- Joins a robot's forearm to the sleeve that rolls it.
- Datum: the sleeve's end face on the roll axis, z towards the forearm, x across it, y up, mm.
- Sleeve: 82 outside, 61 bore, six M4 threads on a 72 circle, the first at 30° from x towards y, and a 4 mm dowel on that circle at 60°, standing out 13.
- Forearm: rear face at z 8, about 102 × 102 but 3 off the axis (x −54 to 48), bore 54, four M5 threads on an 80 × 82 rectangle (x × y) centred on the axis, and a hole for the same dowel.
- Behind the datum a fixed neck, 102 diameter, ends at z −1. Whatever stands out behind the plate circles round it.
- Four leads with 7 × 10 plugs pass through the middle.
- The forearm is fitted last, with a driver from behind.
- Loads: 31 N m bending from weight, 43 N m peak torque.
- 400 a year, in a welding cell.

Two screw patterns have to meet in 8 mm of depth, and the forearm comes last. So the plate goes on the sleeve first, with M4 heads sunk from the front: 3.5 mm of metal under a 4 mm head ends 0.5 mm below the face. The forearm's M5 screws then enter from behind.

Those M5 heads stand out beside the neck. At 57.3 mm radius, less half an 8.5 mm head, they pass the 51 mm neck with 2 mm to spare.

Spigots 2.5 mm high centre the plate in the 61 mm and 54 mm bores, and the dowel passes through to the forearm, so one pin clocks all three. A 30 mm hole passes the plugs, with a 46 mm recess in front of it.

The shape is prismatic with features on both faces, so I mill it from 6061 plate in two holdings. The torque puts 43 / 0.036 / 6 = 200 N on each M4.

CAD program (build123d, mm):

```python
"""Forearm end plate."""

import math
from typing import NamedTuple
from build123d import *

FRONT = (1, 0, 0)
BACK = (-1, 0, 0)
FAR = (0, 1, 0)
UP = (0, 0, 1)
DOWN = (0, 0, -1)
LEAD_IN = 0.5
SLIDE, WIDE_SLIDE = 0.03, 0.1  # play of a spigot, and of one over 100 across
DOWEL_PLAY = 0.1
PITCH = {3: 0.5, 4: 0.7, 5: 0.8, 6: 1, 8: 1.25, 16: 2}
CLEARANCE = {3: 3.4, 4: 4.5, 5: 5.5, 6: 6.6, 8: 9, 16: 17.5}
COUNTERBORE = {3: 6.5, 4: 8, 5: 10, 6: 11, 8: 15, 16: 33}
SLEEVE_BORE = 61
SLEEVE_CIRCLE = 72
END_PLATE_X = 162
FOREARM_X = 170
FOREARM_HALF = 51
FOREARM_NEAR = -54
FOREARM_FAR = 48


def at(x, y, z, way=UP, across=None):
    """A frame at a point, with its z along way and its x along across."""
    return Plane((x, y, z), x_dir=across or (FAR if way[0] else FRONT), z_dir=way).location


def ring(frame, circle, count, start=0):
    return [frame * Rot(0, 0, start + 360 * k / count) * Pos(circle / 2, 0, 0) for k in range(count)]


def oblong(x0, x1, y0, y1, r=0):
    return [(x0, y0, r), (x1, y0, r), (x1, y1, r), (x0, y1, r)]


def turns(corners):
    """Each corner (x, y, radius) of an outline, with the directions in and out."""
    points = [Vector(c[:2]) for c in corners]
    for k, (p, c) in enumerate(zip(points, corners)):
        yield p, (p - points[k - 1]).normalized(), (points[(k + 1) % len(points)] - p).normalized(), sum(c[2:])


def outline(plane, corners):
    """A sketch of straight lines with rounded corners."""
    arcs = []
    for p, a, b, r in turns(corners):
        half = math.radians(a.get_angle(b)) / 2
        arcs.append((p - a * r * math.tan(half), p + (b - a).normalized() * r * (1 / math.cos(half) - 1), p + b * r * math.tan(half)) if r else (p,))
    with BuildSketch(plane) as sketch:
        with BuildLine():
            for before, arc in zip(arcs[-1:] + arcs, arcs):
                if (arc[0] - before[-1]).length > 1e-5:
                    Line(before[-1], arc[0])
                if len(arc) > 1:
                    ThreePointArc(*arc)
        make_face()
    return sketch.sketch


def half_section(frame, profile):
    """The sketch (radius, height, corner radius) and the axis for a revolve about a frame's z."""
    plane = Plane(frame)
    return outline(Plane(plane.origin, x_dir=plane.x_dir, z_dir=-plane.y_dir), profile), Axis(plane.origin, plane.z_dir)


def chamfered(profile, size=LEAD_IN):
    """An anticlockwise turned profile with its square outer corners chamfered; a corner with a radius keeps it."""
    points = []
    for p, a, b, r in turns(profile):
        points += [(p, r)] if r else [(p - a * size,), (p + b * size,)] if p.X and a.cross(b).Z > 0.99 else [(p,)]
    return [(round(p.X, 3), round(p.Y, 3), *r) for p, *r in points]


class Cut(NamedTuple):
    """A machined feature at each of spots, from top down to bottom along the spot's z.
    kind: drill, tap, ream, fit, bore (a fit with a lead-in), groove, seat (a plain round), pocket or face (size; d is twice the corner radius).
    cored: the diameter that is open before it is cut."""
    kind: str
    spots: list
    d: float
    top: float
    bottom: float
    size: tuple = ()
    cored: float = 0


class Bolts(NamedTuple):
    """Socket screws: each spot lies on the tapped face, with its z towards the head."""
    spots: list
    d: int
    length: int
    grip: float

    def seen_from(self, frame):
        return self._replace(spots=[frame.inverse() * spot for spot in self.spots])

    def tapped(self, through=0):
        return Cut("tap", self.spots, self.d, 0, -(through or self.length - self.grip) - 2.5 * PITCH[self.d])

    def passing(self, high=0):
        return Cut("drill", self.spots, CLEARANCE[self.d], high or self.grip, -LEAD_IN)

    def sunk(self, deep):
        return Cut("seat", self.spots, COUNTERBORE[self.d], self.grip + deep, self.grip)

    def seats(self):
        return [spot * Pos(0, 0, self.grip) for spot in self.spots]

    def on_washer(self, washer):
        return self._replace(grip=self.grip + washer[2])


class Dowel(NamedTuple):
    """An ISO 2338 pin that clocks a flange: it is pressed deep into the face at spot, and stands out along the spot's z."""
    spot: Location
    d: int
    length: int
    deep: int

    def seen_from(self, frame):
        return self._replace(spot=frame.inverse() * self.spot)

    def turned_over(self):
        return self._replace(spot=self.spot * FLIP)

    def reamed(self):
        return Cut("ream", [self.spot], self.d, 0, -self.deep)

    def passing(self, high):
        return Cut("drill", [self.spot], self.d + DOWEL_PLAY, high, -LEAD_IN)


def machine(cuts):
    """Takes holes, seats, pockets and faces out of the part that is being built."""
    for cut in cuts:
        r = cut.d / 2
        with BuildPart(mode=Mode.PRIVATE) as tool:
            if cut.size:
                x, y = cut.size[0] / 2, cut.size[1] / 2
                extrude(outline(Plane.XY.offset(cut.bottom), oblong(-x, x, -y, y, r)), cut.top - cut.bottom)
            elif cut.kind == "tap":
                core, floor = r - PITCH[cut.d] / 2, cut.bottom - 2 * PITCH[cut.d]
                revolve(*half_section(ORIGIN, [(0, floor), (core, floor), (core, cut.bottom), (r, cut.bottom), (r, cut.top), (0, cut.top)]))
            elif cut.kind == "bore":
                revolve(*half_section(ORIGIN, [(0, cut.bottom), (r, cut.bottom), (r, cut.top - LEAD_IN), (r + LEAD_IN, cut.top), (0, cut.top)]))
            else:
                revolve(*half_section(ORIGIN, oblong(cut.cored / 2 * (cut.kind == "groove"), r, cut.bottom, cut.top)))
        add([spot * tool.part for spot in cut.spots], mode=Mode.SUBTRACT)


ORIGIN, FLIP = Location(), Rot(180, 0, 0)
END_PLATE = at(END_PLATE_X, 0, 0, FRONT)


def dowel_among(bolts, k, *sizes):
    """A dowel on a bolt circle, half a pitch on from screw k."""
    spot, count = bolts.spots[k], len(bolts.spots)
    r = (spot.position - bolts.spots[k - count // 2].position).length / 2
    return Dowel(spot * Pos(-r, 0, 0) * Rot(0, 0, 180 / count) * Pos(r, 0, 0), *sizes)


def grid(frame, length, width):
    return [frame * Pos(sx * length / 2, sy * width / 2, 0) for sx in (-1, 1) for sy in (-1, 1)]


SLEEVE_BOLTS = Bolts(ring(END_PLATE, SLEEVE_CIRCLE, 6, 30), 4, 12, 3.5)
END_BOLTS = Bolts(grid(at(FOREARM_X, 0, 0, BACK), 80, 82), 5, 16, FOREARM_X - END_PLATE_X)
SLEEVE_DOWEL = dowel_among(SLEEVE_BOLTS, 0, 4, 20, 7)
END_SECTION = [(FOREARM_NEAR, -FOREARM_HALF, 6), (FOREARM_FAR, 2 - FOREARM_HALF, 14), (FOREARM_FAR, FOREARM_HALF - 2, 14), (FOREARM_NEAR, FOREARM_HALF, 6)]
FOREARM_PILOT = 54


def spigot(d):
    return (d - (SLIDE if d < 100 else WIDE_SLIDE)) / 2


END_PLATE_T, END_SPIGOT, END_RECESS, END_WEB, END_WAY = FOREARM_X - END_PLATE_X, 2.5, 46, 6, 30
END_PLATE_CUTS = [Cut("seat", [ORIGIN], END_RECESS, END_PLATE_T + END_SPIGOT, END_WEB - END_SPIGOT), Cut("bore", [at(0, 0, -END_SPIGOT, DOWN)], END_WAY, 0, -END_WEB - LEAD_IN),
                  END_BOLTS.seen_from(END_PLATE).passing(),
                  SLEEVE_BOLTS.seen_from(END_PLATE).passing(END_PLATE_T), SLEEVE_BOLTS.seen_from(END_PLATE).sunk(END_PLATE_T - SLEEVE_BOLTS.grip), SLEEVE_DOWEL.seen_from(END_PLATE).passing(END_PLATE_T)]

with BuildPart() as plate:
    extrude(outline(Plane.XY, END_SECTION), END_PLATE_T)
    revolve(*half_section(ORIGIN, chamfered(oblong(0, spigot(SLEEVE_BORE), -END_SPIGOT, 1))))
    revolve(*half_section(ORIGIN, chamfered(oblong(0, spigot(FOREARM_PILOT), 1, END_PLATE_T + END_SPIGOT))))
    machine(END_PLATE_CUTS)

result = plate.part
```
